- The moving slide of a screw lift with 60 stroke: it carries two guide rails and the arm that the screw pushes.
- Datum: lower end of the rails, middle of the bracket.
- Rails: 160 long, 15 wide, centred 74 left and right, M4 at heights 20, 80 and 140. They must be parallel.
- Arm: 50 wide and 27 high, on the rails' side, its underside at 125.
- Fixed gear housing: at the lowest position it reaches up to 28, within 48 of the middle.
- Two fixed proximity sensors face the back, 13 behind the rails' seat and 48 to one side. Lowered, they stand at 33 and 89; each must lose the bracket near its end of the stroke.
- Load: 1.3 kN fore and aft through the arm, 85 above the upper guide carriages when raised.
- Indoors; 2,000 a year.

Straight rails need one flat face and two true shoulders, so I mill the bracket from 6061-T6 plate and cut all seats in one set-up. A casting would need the same cuts.

The plate is 168 x 160 mm and 12 mm thick, which puts its back 1 mm from the sensors. At the upper carriages 1,300 x 85/(168 x 12²/6) gives about 27 MPa.

A land, 2 mm high and 133 mm wide, stands between the rails. Its sides are the shoulders that set them parallel. Its top edge, at 125 mm, locates the arm, which four M6 screws hold from the back.

Below, the plate is cut away 124 mm wide and 31 mm high. This clears the gear housing and leaves two legs that back the rails to their ends. The cut's upper edge also serves the sensors: it passes the lower one soon after the lift starts and the upper one just before the top.

CAD program (CadQuery, mm):

```python
"""Lifting bracket. A milled plate; the rails lie against the sides of its raised land, and the thrust arm on the land's top edge.

z is up, and the rails' lower end is at z = 43: take 43 off for the brief's heights. The rails' seat is x = 90 and faces +x; y = 0 is the middle.
"""

import cadquery as cq

CLEAR = {3: 3.4, 4: 4.5, 5: 5.5, 6: 6.6, 8: 9}  # ISO 273 clearance holes
GUIDE_X = 114
GUIDE_Y = 74
GUIDE_H = 24
GUIDE_W = 15
BRACKET_Z, BRACKET_TOP, BRACKET_T, BRACKET_LAND, RAIL_HOLES = 74, 203, 12, 2, (63, 123, 183)
BRACKET_HALF, LEG_Y, LEG_Z, LEG_R = 84, 62, 43, 6  # its two legs carry the rails down beside the gear case
BRACKET_X = GUIDE_X - GUIDE_H  # the face that carries the rails
ARM_Z = 168
ARM_TOP = 195
SIDES = (1, -1)

# points are (y, z), lengths run along x
ARM_SCREWS = [(s * 16, (ARM_Z + ARM_TOP) / 2 + t * 7) for s in SIDES for t in SIDES]
RAIL_SCREWS, LAND_HALF = [(s * GUIDE_Y, z) for s in SIDES for z in RAIL_HOLES], GUIDE_Y - GUIDE_W / 2

back = BRACKET_X - BRACKET_T

plate = (
    cq.Workplane("YZ", origin=(back, 0, 0))
    .moveTo(0, (LEG_Z + BRACKET_TOP) / 2)
    .rect(2 * BRACKET_HALF, BRACKET_TOP - LEG_Z)
    .extrude(BRACKET_T)
)
land = (
    cq.Workplane("YZ", origin=(BRACKET_X, 0, 0))
    .moveTo(0, (LEG_Z + ARM_Z) / 2)
    .rect(2 * LAND_HALF, ARM_Z - LEG_Z)
    .extrude(BRACKET_LAND)
)
gap = (
    cq.Workplane("YZ", origin=(back, 0, 0))
    .moveTo(0, BRACKET_Z / 2)
    .rect(2 * LEG_Y, BRACKET_Z)
    .extrude(BRACKET_T + BRACKET_LAND)
    .edges("|X")
    .fillet(LEG_R)
)
screws = (
    cq.Workplane("YZ", origin=(back, 0, 0))
    .pushPoints(RAIL_SCREWS)
    .circle(4 / 2)
    .extrude(BRACKET_T)
    .pushPoints(ARM_SCREWS)
    .circle(CLEAR[6] / 2)
    .extrude(BRACKET_T)
)

result = plate.union(land).cut(gap).cut(screws)
```
